Four swivel castors carry a loaded cradle of 265 kg, and each has to be joined to the cradle's base beam. We build 12 cradles a year, so 48 joints.

Datum: the castor's pivot, on its top face. The beam above is a square steel tube, 50 mm wide with 2 mm walls, and runs fore and aft centred over the pivot. At the rear pair it ends 40 mm aft of the pivot, and a cross beam of the same tube, level with it, meets its inner side from 10 mm ahead of the pivot to that end. The castor's top plate is 110 mm across by 135 mm along the beam and 5 mm thick, with four 11 mm holes for M10 at 40 mm across and 52.5 mm along from the pivot.

On an uneven floor two castors carry everything, 1.3 kN each. The wheel trails its pivot by 55 mm and can swing to any side. Castors wear out and must come off with one spanner. Wet quays, salt.

The beam is narrower than the bolt pattern and too thin for threads, so a plate spreads the castor under it. With the wheel swung sideways, 1.3 kN at 55 mm gives 72 N m. That puts about 900 N on the bolts of one side, which stand 15 mm outside the beam's edge. Even with half the wheel load added, a 12 mm plate bends there at only about 7 MPa, or 9 MPa at the rear pair, where the beam backs only 107.5 mm of the plate's length.

Thread decides the thickness: four tapped M10 holes, 12 mm long, take bolts from below without nuts, so one spanner is enough.

The plate is laser-cut from S235, 110 × 135 mm like the castor's top, with 10 mm corners, and then tumbled. It is welded to the beam along both sides of the 50 mm tube, clear of the threads, and painted with the cradle. At the rear pair the inner weld stops at the cross beam and is 57 mm long. That is enough: 72 N m across the 50 mm tube pulls 1.4 kN, about 13 MPa on a 2 mm throat.

The part in build123d (millimetres):

```python
"""Cradle castor plate."""

from math import radians, tan
from typing import NamedTuple
from build123d import *

DOWN = (0, 0, -1)
SIDES = (-1, 1)  # starboard, port
PITCH = {3: 0.5, 4: 0.7, 5: 0.8, 6: 1, 8: 1.25, 10: 1.5, 16: 2}
TAP_DRILL = {3: 2.5, 4: 3.3, 5: 4.2, 6: 5, 8: 6.8, 10: 8.5, 16: 14}
CASTOR_PLATE = (110, 135, 12)
CASTOR_BOLT = (40, 52.5)


class Bore(NamedTuple):
    """A drilled hole: its mouth, the way out of it, the drill and its depth; tapped or countersunk if given."""
    at: tuple
    out: tuple
    d: float
    depth: float
    tap: float = 0
    tap_depth: float = 0
    sink: float = 0
    pitch: float = 0
    through: bool = False

    def seat(self, lift=0):
        return facing(Vector(self.at) + Vector(self.out) * lift, self.out)


def facing(at, way):
    return Location(Plane(at, z_dir=way))


def tapped_through(at, out, m, thick):
    return Bore(at, out, TAP_DRILL[m], thick + 2.5 * PITCH[m], m, thick, through=True)


def drill(bores):
    """Cuts the holes from the part being built."""
    tools = []
    for b in bores:
        r, top = b.d / 2, (b.tap or b.d) / 2
        side = [(b.sink / 2, 0), (top, top - b.sink / 2)] if b.sink else [(top, 0)]
        side += [(top, -b.tap_depth), (r, -b.tap_depth)] if b.tap else []
        outline = Wire.make_polygon([(x, 0, z) for x, z in [(0, 0), *side, (r, -b.depth), (0, -b.depth - r * tan(radians(31)))]])
        tools.append(b.seat() * Solid.revolve(Face(outline), 360, Axis.Z))
    add(tools, mode=Mode.SUBTRACT)


CASTOR_BOLTS = [(a * CASTOR_BOLT[0], b * CASTOR_BOLT[1]) for a in SIDES for b in SIDES]
CASTOR_HOLES = [tapped_through((x, y, 0), DOWN, 10, CASTOR_PLATE[2]) for x, y in CASTOR_BOLTS]

with BuildPart() as plate:
    with BuildSketch():
        RectangleRounded(*CASTOR_PLATE[:2], 10)
    extrude(amount=CASTOR_PLATE[2])
    drill(CASTOR_HOLES)

result = plate.part
```
